Sheets like this, 100 to a stack of 50 mm, form the wound core of an eight-pole servo motor. That makes 2,000,000 a year.
- Bore 74 mm, facing magnets that give about 0.85 T; field up to 200 Hz.
- Twelve coils, one on each tooth, 40 turns of 1 mm wire. They are wound in place by a 2.5 mm wide needle from the bore.
- Coil depth: from 39.6 to 53.5 mm from the axis, along the tooth.
- Housing: an aluminium tube bored 122. The stack must hold 14.3 N m in it with both at 120 °C.
- A 3 mm pin through the tube reaches in to radius 57.5, on a tooth's centreline at 270 degrees.
- End insulators locate by three 2.2 mm pegs at radius 55, at 0, 120 and 240 degrees, also on teeth.

Two million sheets a year justify a progressive die, and whole rings keep the bore round without any joining. At 200 Hz, 0.5 mm M400-50A is thin enough to limit eddy losses.

Each tooth gathers the flux of 74π / 12 = 19.4 mm of bore. At 0.85 T, a tooth 11 mm wide then runs near 1.5 T. Half of that flux turns each way into the yoke, which needs at least 5.5 mm. It has 5.7 behind the middle of a slot.

The slot's mouth is 3.2 mm, which lets the needle through with 0.35 on each side. Tooth flanks are parallel, so the slot widens outward and the coil can grow with it.

The outside is 122.2, which is 0.2 tight in the tube. Heating both by 100 K takes 0.14 of that. The pin's notch is 3.1 wide and ends at radius 57.2, clear of the pin. Peg holes are 2.5. Slot corners are rounded by 0.3 for the punch.

The model, in build123d:

```python
"""Stator lamination."""

from math import cos, radians, sin
from build123d import *

PUNCH_CORNER = 0.3
STATOR_BORE = 122
LAMINATION_T = 0.5
STATOR_ID, SHRINK, TEETH, TOOTH_W, SHOE_BACK, YOKE_FACE = 74, 0.2, 12, 11, 39.6, 53.5
SLOT_MOUTH, SHOE_TIP, NOTCH_W, NOTCH_DEPTH = 3.2, 1.4, 3.1, 3.8  # the mouth passes a winding needle of 2.5
PEGS = 3
PEG_R = 55
PEG_HOLE = 2.5
STATOR_OD = STATOR_BORE + SHRINK
CUT = Mode.SUBTRACT


def turn(point, angle):
    a = radians(angle)
    return point[0] * cos(a) - point[1] * sin(a), point[0] * sin(a) + point[1] * cos(a)


def polar(radius, angle):
    return turn((radius, 0), angle)


def profile(*points, plane=Plane.XZ):
    """A closed outline; a point's third number rounds that corner."""
    with BuildSketch(plane) as outline:
        Polygon(*[p[:2] for p in points], align=None)
        for p in (p for p in points if len(p) > 2):
            fillet(outline.vertices().sort_by_distance(p[:2])[0], p[2])
    return outline.sketch


PEG_PLACES = [polar(PEG_R, k * 360 / PEGS) for k in range(PEGS)]


def slot_outline():
    """One stator slot about the x axis, open to the bore."""
    half = 180 / TEETH
    side = [(STATOR_ID / 2 - 2, -SLOT_MOUTH / 2), (STATOR_ID / 2 + SHOE_TIP, -SLOT_MOUTH / 2), turn((SHOE_BACK, TOOTH_W / 2), -half), turn((YOKE_FACE, TOOTH_W / 2), -half)]
    return [*side, (YOKE_FACE / cos(radians(half)), 0), *[(x, -y) for x, y in reversed(side)]]


def slot_section():
    return profile(*[(*p, PUNCH_CORNER) for p in slot_outline()], plane=Plane.XY)


with BuildPart() as lamination:
    with BuildSketch():
        Circle(STATOR_OD / 2)
        Circle(STATOR_ID / 2, mode=CUT)
        with PolarLocations(0, TEETH, 180 / TEETH):
            add(slot_section(), mode=CUT)
        with Locations(*PEG_PLACES):
            Circle(PEG_HOLE / 2, mode=CUT)
        with Locations((0, -STATOR_BORE / 2)):
            RectangleRounded(NOTCH_W, 2 * NOTCH_DEPTH, PUNCH_CORNER, mode=CUT)
    extrude(amount=LAMINATION_T)

result = lamination.part
```
